A small jar of drying gel stands in a closed cabinet. Its lid has to keep the grains in if the jar is knocked over, yet let water vapour reach them.

- Grains: 2 to 5 mm.
- Jar mouth: 38.8 mm outside and 36.6 mm inside diameter, with a bead of 39.8 mm whose crest is 1.2 mm below the top. Under the crest the bead slopes back at 35 degrees to the axis, to a wall of 38.7 mm.
- The lid goes on and comes off by hand, many times over, without tools.
- Headroom above the jar is about 12 mm.
- Yearly number: 9,000.

Frequent snapping by hand calls for a soft material, so the lid is moulded in LDPE. An inner bead catches under the jar's by 0.45 mm a side, which stretches the skirt by 0.45 / 19.45 = 2.3%.

The inner bead has the same 35 degree slope as the jar's. It lets a thumb push the lid off, and lets the moulding strip off its core without a collapsing tool. The skirt's edge stands out 1.7 mm past the jar's wall, which gives the thumb its hold.

Vapour passes through 36 holes in three rings. At 1.2 mm they are well below the smallest grain and together measure about 40 mm². The jar's rim covers the outer 0.3 mm of the holes in the outermost ring, which leaves about 36 mm² open. Short pins on the core form them.

Top and skirt are 0.9 mm thick. The lid is 5.5 mm high but adds only 0.9 mm above the jar.

The model, in FreeCAD:

```python
"""Jar lid. The origin is on the face that lies on the jar."""

from math import radians, tan
import FreeCAD as App
import Part
from FreeCAD import Vector

BEAD_D, BEAD_DROP, LID_CATCH, LID_PLAY = 39.8, 1.2, 0.45, 0.1
RELEASE = tan(radians(35))  # both beads are ramped: the lid strips off its core, and a thumb lifts it off the jar
LID_D, LID_H, LID_T = 41.9, 5.5, 0.9
VENT_D, VENT_RINGS = 1.2, ((5, 6), (10, 12), (15, 18))  # radius and count

bore, crest, bottom = LID_D / 2 - LID_T, BEAD_D / 2 - LID_CATCH, LID_T - LID_H
groove = (bore - BEAD_D / 2) / RELEASE - BEAD_DROP - LID_PLAY
ledge = groove - (bore - crest) / RELEASE
points = [(0, 0), (bore, 0), (bore, groove), (crest, ledge), (crest, ledge - 0.5), (bore, bottom + 1),
          (bore + 0.1, bottom), (LID_D / 2 + 0.1, bottom), (LID_D / 2, LID_T), (0, LID_T), (0, 0)]
profile = Part.Face(Part.makePolygon([Vector(x, 0, z) for x, z in points]))
lid = profile.revolve(Vector(0, 0, 0), Vector(0, 0, 1), 360)
lid = lid.makeFillet(LID_T, [e for e in lid.Edges if e.CenterOfMass.z > LID_T - 0.001])

vents = []
for radius, count in VENT_RINGS:
    vent = Part.makeCylinder(VENT_D / 2, LID_T + 2, Vector(radius, 0, -1))
    vents += [vent.rotated(Vector(0, 0, 0), Vector(0, 0, 1), 360 * i / count) for i in range(count)]

result = lid.cut(vents)
Part.show(result)
```
